On each rotor of a drone two folding blades turn on steel posts, 39 mm either side of the axis, and each blade pulls outward with about 3 kN at 8.5 mm below the posts' shoulders. The posts are held only at their feet, centred 20.5 mm below the shoulders; this part ties their upper ends and closes the blades' washers, 27 mm across, from above. Above its 14 mm shoulder each post has a tip of 7.95 mm, 3.7 high, with an M5 thread. The middle must stay open for a still pipe of 19 mm on some rotors, and for a soft cap with a 22 mm neck on the others. It works outdoors in spray, and 240,000 are needed a year.

The posts would lean outward if only their feet held them. Supported at both ends, each gives the plate 3 x 12 / 22.5 = 1.6 kN, with the plate's middle 2 mm above the shoulder.

A flat casting in A380, 4 mm thick, takes this. At a post's hole the section is (28 - 8) x 4 = 80 mm², so it sees 20 MPa, and the tip bears on the hole with about 50. The two holes are reamed to 8 mm, so that the posts can hardly lean before the plate holds them. The plate stands 0.3 mm above the tips, and the M5 screws therefore clamp it onto the shoulders.

In plan, eyes of 28 mm cover the washers, and a disc of 54 mm surrounds the middle opening, which is 22 mm wide and clears the pipe by 1.5 mm. Fillets of 14 mm join them. A rim 2 mm high surrounds each screw head. Paint protects the casting.

The model, in CadQuery:

```python
"""Blade clamp."""

import math
import cadquery as cq

PIVOT_R = 39
EYE_D = 28
CLAMP_T = 4
POST_TIP_D = 8
DISC_R = 27
FILLET_R = 14


def tan(angle):
    return math.tan(math.radians(angle))


def blade_clamp_casting():
    # The fillets run from the straight sides of the eyes to the disc
    eye_r = EYE_D / 2
    x = math.sqrt((DISC_R + FILLET_R) ** 2 - (eye_r + FILLET_R) ** 2)
    tx = x * DISC_R / (DISC_R + FILLET_R)
    ty = (eye_r + FILLET_R) * DISC_R / (DISC_R + FILLET_R)

    plate = (
        cq.Workplane("XY")
        .moveTo(x, -eye_r)
        .lineTo(PIVOT_R, -eye_r)
        .threePointArc((PIVOT_R + eye_r, 0), (PIVOT_R, eye_r))
        .lineTo(x, eye_r)
        .tangentArcPoint((tx, ty), relative=False)
        .threePointArc((0, DISC_R), (-tx, ty))
        .tangentArcPoint((-x, eye_r), relative=False)
        .lineTo(-PIVOT_R, eye_r)
        .threePointArc((-PIVOT_R - eye_r, 0), (-PIVOT_R, -eye_r))
        .lineTo(-x, -eye_r)
        .tangentArcPoint((-tx, -ty), relative=False)
        .threePointArc((0, -DISC_R), (tx, -ty))
        .tangentArcPoint((x, -eye_r), relative=False)
        .close()
        .extrude(CLAMP_T, taper=4)
    )

    opening = cq.Solid.makeCone(22.3 / 2 - CLAMP_T * tan(2), 22.3 / 2, CLAMP_T)
    plate = plate.cut(cq.Workplane(obj=opening))

    ring = (
        cq.Workplane("XZ")
        .polyline([(6.3, CLAMP_T), (11.2, CLAMP_T), (10.2, CLAMP_T + 2), (6.7, CLAMP_T + 2)])
        .close()
        .revolve(360, (0, 0), (0, 1))
    )
    return plate.union(ring.translate((PIVOT_R, 0, 0))).union(ring.translate((-PIVOT_R, 0, 0)))


bores = (
    cq.Workplane("XY", origin=(0, 0, -0.5))
    .pushPoints([(PIVOT_R, 0), (-PIVOT_R, 0)])
    .circle(POST_TIP_D / 2)
    .extrude(CLAMP_T + 1)
)

result = blade_clamp_casting().cut(bores)
```
